Compressed air has to reach the far side of a piston from the cover end of its cylinder, with no pipe outside. This part carries it. The datum is the cover's outer face; depths run into the cylinder.

- Cover: 6.2 mm hole, widened to 10.3 mm for the first 1.55 mm. An O-ring for a 6 mm shaft sits 3 to 5 mm deep.
- A flat block closes the outer face. It feeds air through a 4 mm hole, with an O-ring 8 mm across round it that must press on this part.
- Piston: 6.2 mm hole with the same size of O-ring, 41 to 43 mm deep when shut and 27 to 29 mm when open. The piston's far face lies at 56 mm shut and 42 mm open. The cylinder's floor is at 59 mm.
- 5 bar; the supply valve's orifice is 4 mm.
- 500 a year, each pushed through both O-rings at assembly.

The piston slides along this tube for the valve's whole life, so the outside must be smooth, straight and free of rust. I turn it from 304 bar, head included, and grind it to 5.95 mm.

The bore is 4 mm, equal to the supply orifice, which leaves a wall of about 1 mm.

The head is 10 mm across and 1.5 mm thick. It drops into the cover's recess and is shut in by the block with 0.05 mm of play, so it needs no thread. Its flat top also gives the block's O-ring a full face to seal on.

Below the head the tube is 55.5 mm long and ends 57 mm deep. That is 1 mm past the piston when shut, so air always comes out on the far side, and 2 mm short of the floor, so the outlet stays open. The last 1.5 mm tapers to 5.15 mm and enters the O-rings without cutting them.

The part in OpenSCAD (millimetres):

```openscad
// Air tube.

$fn = 96;

CYLINDER_AT = 153;
SLIP = 0.05;
LEAD_IN = 0.4;
LEAD_IN_L = 1.5;
CYLINDER_L = 76;
BOSS_PROUD = 2;
BASE_T = 19;
SPARE_TRAVEL = 3;
ROD_D = 6;
AIR_D = 4;
AIR_HEAD_D = 10;
AIR_HEAD = 1.5;
PISTON_AT = CYLINDER_AT + BASE_T + SPARE_TRAVEL;
DECK_AT = CYLINDER_AT + CYLINDER_L + BOSS_PROUD;
AIR_TUBE_L = DECK_AT - AIR_HEAD - PISTON_AT + 1;
eps = 0.01;

// Revolves an outline of [diameter, z] corners about Z.
module turn(corners) {
    rotate_extrude()
        polygon([for (c = corners) [c[0] / 2, c[1]]]);
}

// A round hole from start to end along Z, open at both ends.
module hole(d, start, end) {
    translate([0, 0, start - eps])
        cylinder(d = d, h = end - start + 2 * eps);
}

// Feeds the piston's far side through cover and piston; its head is shut in under the flat block.
// z = 0 is the head's underside, 1.55 mm below the cover's outer face; z points out of the cylinder.
d = ROD_D - SLIP;
difference() {
    turn([
        [0, AIR_HEAD],
        [AIR_HEAD_D, AIR_HEAD],
        [AIR_HEAD_D, 0],
        [d, 0],
        [d, LEAD_IN_L - AIR_TUBE_L],
        [d - 2 * LEAD_IN, -AIR_TUBE_L],
        [0, -AIR_TUBE_L]
    ]);
    hole(AIR_D, -AIR_TUBE_L, AIR_HEAD);
}
```
